- Hand lever that turns a pod opener's key under its deck, from −128° to −42°.
- Datum: key axis; z = 0 at the key's shoulder, on which the lever's top bears. Angles from +x, anticlockwise.
- Key: Ø14 mm spigot, 5.5 mm long, flats 11 mm apart along the arm, corner radius 0.4 mm. A Ø22 mm washer clamps from below.
- Deck underside at z = 3.15, bench at −11.85.
- Stops: Ø24 mm posts at (−140.47, −144.06) and (154.43, −109.45).
- Two sprung Ø8.5 mm balls in the deck, 45 mm from the axis at 0° and 180°, push down with 10 to 14 N and must hold both ends.
- Grip: Ø20 mm, two M4 threads 10 mm apart. It passes a deck corner 229 mm out with finger room.
- Reach: 310 mm at most.
- Loads at the grip: 30 N sideways, 20 N down.
- 150 a year, clean room.

A flat part that has to be stiff in a 15 mm gap suits laser-cut 304 sheet. At 6 mm it is 0.5 mm thicker than the spigot is long, so the washer clamps it, and 5.85 mm stays free below the arm.

Each stop's axis lies 22 mm from the arm's centreline at that end, which makes the arm 20 mm wide. The grip sits at 265 mm, leaving 26 mm to the deck's corner. A hand's 20 N gives 20 × 205 / 120 = 34 MPa where the arm leaves the disc.

The 104 mm disc carries four 90° seats, two for each end position. They are 6.4 mm wide, so the balls bear on the cone and not on its rim.

The laser does not hold a fit, so the 14.05 × 11.05 mm drive hole is finished on the mill and chamfered 0.5 mm to clear the key's corner radius. The grip's screws are countersunk from below, out of the bench's way.

The model, in CadQuery:

```python
"""Lever. Here x runs along the arm and z = 0 is the underside, so the key's shoulder lies at z = 6."""

import math

import cadquery as cq

SWING = 86
CHAMFER = 0.5
CLEAR = {3: 3.4, 4: 4.5, 5: 5.5}  # screw clearance holes, ISO 273
CSK_HEAD, CSK_SUNK = 2.24, 0.25  # ISO 10642: head over thread diameter, and how far it lies under the face
SPIGOT_D = 14
SPIGOT_FLATS = 11
LEVER_W, LEVER_ANGLE = 20, -128  # from the opener's +x, locked
LEVER_L, LEVER_T, DISC_D, NECK_R = 270, 6, 104, 12
DRIVE_L, DRIVE_W, DRIVE_R = SPIGOT_D + 0.05, SPIGOT_FLATS + 0.05, 2
GRIP_RADIUS = 265
GRIP_THREAD_D, GRIP_SCREW_SPACING = 4, 10  # two screws keep the grip from turning
DETENT_RADIUS, DETENT_SEAT_D = 45, 6.4  # 90 degree cones, so that the balls bear on a face


def polar(radius, angle):
    """The point at a radius and angle from the key's axis."""
    a = math.radians(angle)
    return radius * math.cos(a), radius * math.sin(a)


GRIP_HOLES = [(-GRIP_SCREW_SPACING / 2, 0), (GRIP_SCREW_SPACING / 2, 0)]
DETENT_SEATS = [polar(DETENT_RADIUS, angle - LEVER_ANGLE - turn) for angle in (0, 180) for turn in (SWING, 0)]
GRIP_SCREWS = [(GRIP_RADIUS + x, y) for x, y in GRIP_HOLES]


def countersink_d(thread_d):
    return CSK_HEAD * thread_d + 2 * CSK_SUNK


def countersunk_holes(body, places, thread_d):
    """Screw holes from the face at z = 0."""
    return (
        body.faces("<Z")
        .workplane(origin=(0, 0, 0))
        .pushPoints(places)
        .cskHole(CLEAR[thread_d], countersink_d(thread_d), 90)
    )


drive = (
    cq.Workplane("XY")
    .placeSketch(cq.Sketch().rect(DRIVE_L, DRIVE_W).vertices().fillet(DRIVE_R))
    .extrude(LEVER_T)
)

lever = (
    cq.Workplane("XY")
    .circle(DISC_D / 2)
    .extrude(LEVER_T)
    .moveTo(LEVER_L / 2, 0)
    .slot2D(LEVER_L + LEVER_W, LEVER_W)
    .extrude(LEVER_T)
    .edges("|Z")
    .edges(cq.selectors.BoxSelector((0, -LEVER_W, 0), (DISC_D / 2, LEVER_W, LEVER_T)))
    .fillet(NECK_R)
    .cut(drive)
)
lever = lever.edges(
    cq.selectors.BoxSelector(
        (-DRIVE_L, -DRIVE_L, LEVER_T - 1), (DRIVE_L, DRIVE_L, LEVER_T + 1), boundingbox=True
    )
).chamfer(CHAMFER)

seat = cq.Solid.makeCone(0, DETENT_SEAT_D / 2, DETENT_SEAT_D / 2, pnt=cq.Vector(0, 0, LEVER_T - DETENT_SEAT_D / 2))
seats = cq.Workplane("XY").pushPoints(DETENT_SEATS).eachpoint(lambda loc: seat.moved(loc))
lever = lever.cut(seats)

result = countersunk_holes(lever, GRIP_SCREWS, GRIP_THREAD_D)
```
